The rising frame of a mobile robot carries a turning deck and its 600 kg rack, and passes 6.4 kN from the deck's ring bearing to a push rod below. From the deck's axis, x ahead and y left in mm: the bearing's fixed race is 320 to 370 across, with eight M8 screws and two 8 mm pins on a 342 circle; a gearbox hangs at radius 240, 15° left of ahead, with a 50 mm pilot and M6 threads on a 70 circle; the rod's clevis has M8 threads at x 139 and 161, y −93 and −129; 25 mm leg plates with 40 mm tabs at x −125 and 115 are welded below, y 148 to 173 each side; and a camera with a 44 mm lens ring looks up in the centre, held by M4 screws at x ±14, y ±42. An M12 × 1 proximity switch is screwed in at x 0, y 135. A gear guard of 4 mm strip is welded on top, with an inside radius of 218 mm round the ring and 44 mm round the pinion. M6 threads take a cover's posts at x ±215, y ±110, and two cable clamps at x 270.5, y −40 and x −24, y 105. A bellows leaves 227 mm to each side, use is indoors, and 500 are made a year.

Everything joins in one plane, so one plate does it: 12 mm S355, laser cut and welded to its legs.

Welding warps it, and a ring bearing needs a flat seat. An annular seat from 292 to 392 mm across is therefore machined 1 mm deep afterwards, and the gearbox's pilot with it. The clevis and gearbox screws lie under the ring, its gear or the pinion, so they are countersunk below the seat.

The outline is a disc of 223 mm radius, which clears the bellows by 4 mm at the sides, with a bulge round the pinion, a rectangle over the legs, and ears for the cover's four posts and the front cable clamp.

Inside the ring the plate carries little. Two windows of 148 mm radius save about 4.5 kg and leave a 70 mm web across the middle, with a 48 mm hole for the camera. The leg slots are 43 × 25.6 mm: 3 mm of play lengthwise, and 0.6 mm across.

The part in build123d (millimetres):

```python
"""Lift frame."""

from collections import namedtuple
from math import acos, atan2, cos, degrees, hypot, radians, sin
from build123d import *

COVER_POSTS, COVER_EAR = [(sx * 215, sy * 110) for sx in (1, -1) for sy in (1, -1)], 12
CLEARANCE = {3: 3.4, 4: 4.5, 5: 5.5, 6: 6.6, 8: 9}
SINK = {6: 13.8, 8: 18.4}  # countersinks for ISO 10642 heads
PAD_Z = 34
CAMERA_SCREWS = [(sx * 14, sy * 42) for sx in (1, -1) for sy in (1, -1)]
PLATE_T = 12
DOWEL_PRESS = 0.02
LIFT_X = 156
LIFT_Y = -40
LIFT_Z = 97
Reducer = namedtuple("Reducer", "flange circle screws nose output reach case plate drop")
LIFT_SIZE = Reducer(133, 123, 12, 113, 94, 42, 44, 36, LIFT_Z - PAD_Z)  # cycloidal of size 25
STROKE = 60
THROW = STROKE / 2
ROD_LENGTH = 84
JOINT_BEARING = (35, 12, 16)
CRANK_T = 16
CRANK_STEP = 5
CLEVIS_SCREW_XS = (5, -17)
CLEVIS_SCREW_Y = 18
PORTAL_Y = 148
TAB_XS = (-125, 115)
TAB = (40, 10)
TAB_PLAY = (3, 0.6)
PORTAL_PLATE = 25
FRAME_Z, FRAME_R, FRAME_BORE_R, FRAME_WEB, FRAME_HALF, FRAME_ENDS, SEAT_DEPTH, SEAT_R = 193, 223, 148, 70, 181, (-195, 186), 1, 196
MOTOR_LOOP, SIGNAL_LOOP = ((270.5, -40), (277, 146), 10), ((-24, 105), (-160, 105), 8)
LOOP_EAR = 9
MODULE = 2.5
RING_TEETH = 170
PINION_TEETH = 22
RING_PCD = 342
PINION_ANGLE = 15
TURN_PILOT = 50
TURN_PCD = 70
ZERO_AT = (0, 135)
FENCE_R = 218
FENCE_END_R = 44
CRANK_Y = LIFT_Y - LIFT_SIZE.reach
ROD_Y = CRANK_Y - CRANK_T - CRANK_STEP - JOINT_BEARING[2] / 2
ROD_Z = (LIFT_Z - THROW, LIFT_Z - THROW + ROD_LENGTH)
PINION_R = MODULE * (RING_TEETH + PINION_TEETH) / 2
SIDES = (1, -1)


def polar(radius, angle, about=(0, 0)):
    return about[0] + radius * cos(radians(angle)), about[1] + radius * sin(radians(angle))


def ring_of(diameter, count, start=0):
    return [polar(diameter / 2, start + 360 * k / count) for k in range(count)]


def flat(points):
    return Face(Wire.make_polygon(points))


def oblong(x0, x1, y0, y1, radius=0):
    with BuildSketch() as sketch:
        with Locations(((x0 + x1) / 2, (y0 + y1) / 2)):
            RectangleRounded(x1 - x0, y1 - y0, radius) if radius else Rectangle(x1 - x0, y1 - y0)
    return sketch.face()


def turned(profile):
    """A round solid about Z from its (diameter, z) corners."""
    return Solid.revolve(flat([(d / 2, 0, z) for d, z in profile]), 360, Axis.Z)


def countersunk(size, depth):
    """A clearance hole down from the origin, for a countersunk head."""
    return turned([(0, 0), (SINK[size], 0), (CLEARANCE[size], (CLEARANCE[size] - SINK[size]) / 2), (CLEARANCE[size], -depth), (0, -depth)])


def hull_of(*rounds):
    """The taut outline round (x, y, radius) circles, which are given anticlockwise."""
    pairs = list(zip(rounds, rounds[1:] + rounds[:1]))
    ways = [degrees(atan2(b[1] - a[1], b[0] - a[0]) - acos((a[2] - b[2]) / hypot(b[0] - a[0], b[1] - a[1]))) for a, b in pairs]
    with BuildSketch() as sketch:
        with BuildLine():
            for (a, b), way, onward in zip(pairs, ways, ways[1:] + ways[:1]):
                Line(polar(a[2], way, a), polar(b[2], way, b))
                CenterArc(b[:2], b[2], way, (onward - way) % 360)
        make_face()
    return sketch.face()


def pierced(face, *holes):
    """A flat outline with (x, y, diameter) holes."""
    with BuildSketch() as sketch:
        add(face)
        for x, y, diameter in holes:
            with Locations((x, y)):
                Circle(diameter / 2, mode=Mode.SUBTRACT)
    return sketch.face()


CLEVIS_TOP = FRAME_Z - ROD_Z[1]
CLEVIS_HOLES = [(x, CLEVIS_TOP, side * CLEVIS_SCREW_Y) for x in CLEVIS_SCREW_XS for side in SIDES]
RING_HOLES, RING_DOWELS = ring_of(RING_PCD, 8, 22.5), ring_of(RING_PCD, 2)
PINION_AT = polar(PINION_R, PINION_ANGLE)
TURN_HOLES = [polar(TURN_PCD / 2, 45 + 90 * k, PINION_AT) for k in range(4)]
FRAME_CLEVIS = [(LIFT_X + x, ROD_Y + z) for x, _, z in CLEVIS_HOLES]
FRAME_STUDS = [*COVER_POSTS, MOTOR_LOOP[0], SIGNAL_LOOP[0]]  # M6, for the cover's posts and the cable clamps
SEAT_WIDTH, CAMERA_HOLE = 50, 48
CLAMP_HOLE, CLAMP_HOLES = 6.6, [(sx * 20, sy * 125) for sx in SIDES for sy in SIDES]  # by these the frame is screwed down on the mill


def frame_plan():
    with BuildSketch() as sketch:
        add(hull_of((0, 0, FRAME_R), (*PINION_AT, FENCE_END_R + FRAME_R - FENCE_R)))
        add(oblong(*FRAME_ENDS, -FRAME_HALF, FRAME_HALF, 22))
        for (x, y), radius in (*((at, COVER_EAR) for at in COVER_POSTS), (MOTOR_LOOP[0], LOOP_EAR)):
            add(hull_of((x, y, radius), (*polar(SEAT_R, degrees(atan2(y, x))), 2 * radius)))
        with BuildSketch(mode=Mode.SUBTRACT) as windows:
            Circle(FRAME_BORE_R)
            Rectangle(FRAME_WEB, 400, mode=Mode.SUBTRACT)
            fillet(windows.vertices().filter_by(lambda v: abs(v.Y) > 1), 15)
        Circle(CAMERA_HOLE / 2, mode=Mode.SUBTRACT)
        with Locations(*((x, side * (PORTAL_Y + PORTAL_PLATE / 2)) for x in TAB_XS for side in SIDES)):
            Rectangle(TAB[0] + TAB_PLAY[0], PORTAL_PLATE + TAB_PLAY[1], mode=Mode.SUBTRACT)
    return sketch.face()


with BuildPart() as part:
    holes = [(*at, d) for d, points in ((TURN_PILOT, [PINION_AT]), (12, [ZERO_AT]), (8, RING_HOLES), (8 - DOWEL_PRESS, RING_DOWELS), (4, CAMERA_SCREWS),
                                        (6, FRAME_STUDS), (CLAMP_HOLE, CLAMP_HOLES)) for at in points]
    extrude(pierced(frame_plan(), *holes), amount=PLATE_T, dir=(0, 0, 1))
    seat, inner = PLATE_T - SEAT_DEPTH, 2 * (SEAT_R - SEAT_WIDTH)
    add(turned([(inner, seat), (2 * SEAT_R, seat), (2 * SEAT_R, PLATE_T), (inner, PLATE_T)]), mode=Mode.SUBTRACT)
    for size, spots in ((8, FRAME_CLEVIS), (6, TURN_HOLES)):
        add([countersunk(size, seat).moved(Pos(*at, seat)) for at in spots], mode=Mode.SUBTRACT)
        add([turned([(0, seat), (SINK[size], seat), (SINK[size] + 2 * SEAT_DEPTH, PLATE_T), (0, PLATE_T)]).moved(Pos(*at)) for at in spots], mode=Mode.SUBTRACT)

result = part.part
```
